Between a spinning idler pulley and the steel cheek beside it we need something for the pulley to run against when the belt pushes it sideways. There is one on each side, so 800 a year.

The cheeks' inner faces are 29.6 mm apart, and the pulley is 24 mm long. A little over half a millimetre of total float should remain. A fixed steel shaft, 10 mm in diameter, passes through. The pulley's end is a flat aluminium face from 14 to 30 mm in diameter, made of an 18 mm hub and a disc around it; inside 14 mm are the seals of its needle bearings. It turns at up to 1,000 rpm, with light side force and no grease supply.

With no grease supply, the washer should be a plastic that runs dry against both aluminium and zinc-plated steel. Acetal does, and at 800 a year it is quicker to part rings off a turned rod than to make a mould.

The thickness follows from the float: (29.6 - 24 - 0.6) / 2 = 2.5 mm. The bore is 10.2 mm, loose enough to go on easily and to turn with the pulley or stay still, as it likes.

I make the outside 22 mm. That covers the whole 18 mm hub and 2 mm of the disc around it, so most of its face rests on metal outside the bearing seals. At that diameter the rubbing speed is π × 0.022 × 1,000 / 60 = 1.2 m/s, modest for acetal under a light load.

CAD program (build123d, mm):

```python
"""Idler washer."""

from build123d import *

YOKE_T = 4
YOKE_W = 37.6
IDLER_W = 24
IDLER_SHAFT_D = 10
IDLER_WASHER_D, IDLER_FLOAT = 22, 0.6
IDLER_WASHER_T = (YOKE_W - 2 * YOKE_T - IDLER_W - IDLER_FLOAT) / 2
bore = IDLER_SHAFT_D + 0.2
outside = IDLER_WASHER_D
length = IDLER_WASHER_T
edge = 0

with BuildPart() as piece:
    with BuildSketch():
        Circle(outside / 2)
        Circle(bore / 2, mode=Mode.SUBTRACT)
    extrude(amount=length)
    if edge:
        chamfer(piece.edges().filter_by(GeomType.CIRCLE), edge)

result = piece.part
```
